One gearmotor drives two telescopic arms through two shafts in line. This one is the motor's side; 200 a year. Distances run along the shaft from the robot's middle. A clamp coupling, 50 mm long, straddles the middle and joins the other shaft, which ends 5 mm beyond it. The belt pulley is centred at 239.5 mm, a ball bearing at 272.5 mm, and the gearbox's hollow shaft runs from 285 to 361 mm. All have 15 mm bores; pulley and gearbox have 5 mm keyways. For service, a belt 7 mm thick must come out edgeways between the shaft ends once the coupling is slid aside. The torque limiter lets through up to 18.4 N m, with up to 525 N of belt pull.

Every neighbour has a 15 mm bore, so a plain bar without shoulders lets them all slide on from the end. I saw it from bright C45, mill the keyways and grind it to 14.96 mm, a sliding fit.

It starts 5 mm from the middle. That leaves a 10 mm gap for the 7 mm belt, and 20 mm of shaft in the coupling. It ends at 343 mm, well inside the gearbox.

At a keyway 12 mm of depth remains, and 18.4 N m on a 12 mm round gives 54 MPa in shear. The belt pull, 33 mm from the bearing, gives about 53 MPa in bending at the bearing, where the shaft is whole, before pretension. Each 18 mm key bears on the shaft at 63 MPa. Both keyways lie on the same side, so they are milled in one clamping. The ends have 1 mm chamfers to lead the bearing on.

The part in OpenSCAD (millimetres):

```openscad
// Rear arm shaft.

$fn = 96;

KEY = [5, 5];  // DIN 6885 width and height
KEY_PROUD = 2;
SHORT_KEY = 18;
LEAD_IN = 0.5;
SHAFT_PLAY = 0.04;
ARM_SHAFT = 15;
ARM_GEAR = 64;
TIP_Y = 220;
TIP_T = 5;
SLIDE_T = 22;
MIDDLE_T = 8;
FIXED_T = 8;
MIDDLE_Y = TIP_Y + TIP_T + SLIDE_T;
FIXED_Y = MIDDLE_Y + MIDDLE_T + SLIDE_T;
BACK_Y = FIXED_Y + FIXED_T;
RACK_T = 15;
ARM_BELT_Y = MIDDLE_Y - RACK_T / 2;
SHAFT_GAP = 10;

SPAN = [SHAFT_GAP / 2, BACK_Y + ARM_GEAR - 6];
ARM_KEYS = [ARM_BELT_Y, BACK_Y + ARM_GEAR / 2];

// A slot along y, by its overall length.
module slot(length, width) {
    hull()
        for (side = [-1, 1])
            translate([0, side * (length - width) / 2])
                circle(d = width);
}

// A round bar along y, chamfered at both ends.
module bar(d, span, c) {
    r = d / 2;
    rotate([-90, 0, 0])
        rotate_extrude()
            polygon([
                [0, span[0]],
                [r - c, span[0]],
                [r, span[0] + c],
                [r, span[1] - c],
                [r - c, span[1]],
                [0, span[1]]
            ]);
}

// Ground, along y, with its keyways on top. Its bearing slides on, and is set with a retaining compound that can be undone.
module shaft(d, span, keys, key_length) {
    w = KEY[0];
    h = KEY[1];
    floor_z = d / 2 + KEY_PROUD - h;
    difference() {
        bar(d - SHAFT_PLAY, span, 2 * LEAD_IN);
        for (y = keys)
            translate([0, y, floor_z])
                linear_extrude(d - floor_z)
                    slot(key_length, w);
    }
}

shaft(ARM_SHAFT, SPAN, ARM_KEYS, SHORT_KEY);
```
